- This shaft drives one wheel of a 137 kg robot. Datum: the inboard face of the inner bearing; plus is toward the wheel.
- Two bearings 25 × 52 × 15 at 0 to 15 and 40 to 55 mm, with a spacer between. Their inner rings are pressed on.
- Coupling: 25 mm bore, 8 mm keyway, from -40 to -8 mm.
- Wheel hub: 25 mm bore, 8 mm keyway, from 56 to 85 mm, held by an M10 screw and a washer. A shim ring 25 × 33 × 1 lies between it and the outer bearing.
- Torque: up to 110 N m, in both directions.
- At the tyre, 59 mm out and 180 mm below the axis: 764 N up and 535 N inward or outward.
- Sealed from the weather except at the hub's end. 400 a year.

Side force sets the size: 535 N × 0.18 m, plus the wheel load's short overhang, bends the shaft with about 105 N m at the outer bearing. On 25 mm that is 68 MPa, and 110 N m adds 36 MPa of shear, together about 92 MPa. C45 stands that with room for the notch of a key seat, so I keep 25 mm from end to end.

The one step is a 32 mm collar, 7 mm long, ahead of the inner bearing. The M10 screw pulls hub, shim, bearings and spacer against it as one stack. For that the shaft must stop short of the hub's outer face, and it does, by 2 mm.

Two seats for 8 × 7 × 22 keys lie on the same side. At peak torque a key presses with 110 / 0.0125 = 8.8 kN, about 157 MPa on the shaft. It is turned from bar, with both bearing seats in one chucking so that they run true, then blackened.

The model, in CadQuery:

```python
"""Wheel shaft. z points toward the wheel; the brief's datum, the inboard face of the inner bearing, lies at z = 241."""

import cadquery as cq

WHEEL_BEARINGS = (241, 281)
COARSE = {3: 0.5, 4: 0.7, 5: 0.8, 6: 1, 8: 1.25, 10: 1.5, 12: 1.75}


def tapped(body, face, m, depth):
    """Blind thread in the middle of a face, with the tap drill three pitches deeper."""
    drill = round(m - COARSE[m] + 0.01, 1)
    return body.faces(face).workplane().cboreHole(drill, m, depth, depth + 3 * COARSE[m])


SHAFT_ENDS, SHAFT_COLLAR, SHAFT_KEYS, SHAFT_KEY = (204, 324), 234, (219, 310), (8, 7, 22)  # DIN 6885 A


def wheel_shaft_blank():  # the bearing seats are k6, drawn at their nominal size
    a, b = SHAFT_ENDS
    shaft = cq.Workplane("XY", origin=(0, 0, a)).circle(25 / 2).extrude(b - a).edges("%CIRCLE").chamfer(1)
    collar = (
        cq.Workplane("XY", origin=(0, 0, SHAFT_COLLAR))
        .circle(32 / 2)
        .extrude(WHEEL_BEARINGS[0] - SHAFT_COLLAR)
        .edges("%CIRCLE")
        .chamfer(0.5)
    )
    return shaft.union(collar)


def key_seat(d, z, key):
    """The pocket for a round-ended key on the +x side of a shaft."""
    return (
        cq.Workplane("YZ", origin=(d / 2 - (key[1] + 1) / 2, 0, z))
        .slot2D(key[2], key[0], 90)
        .extrude(key[1])
    )


result = wheel_shaft_blank()
for z in SHAFT_KEYS:
    result = result.cut(key_seat(25, z, SHAFT_KEY))
result = tapped(result, ">Z", 10, 22)
```
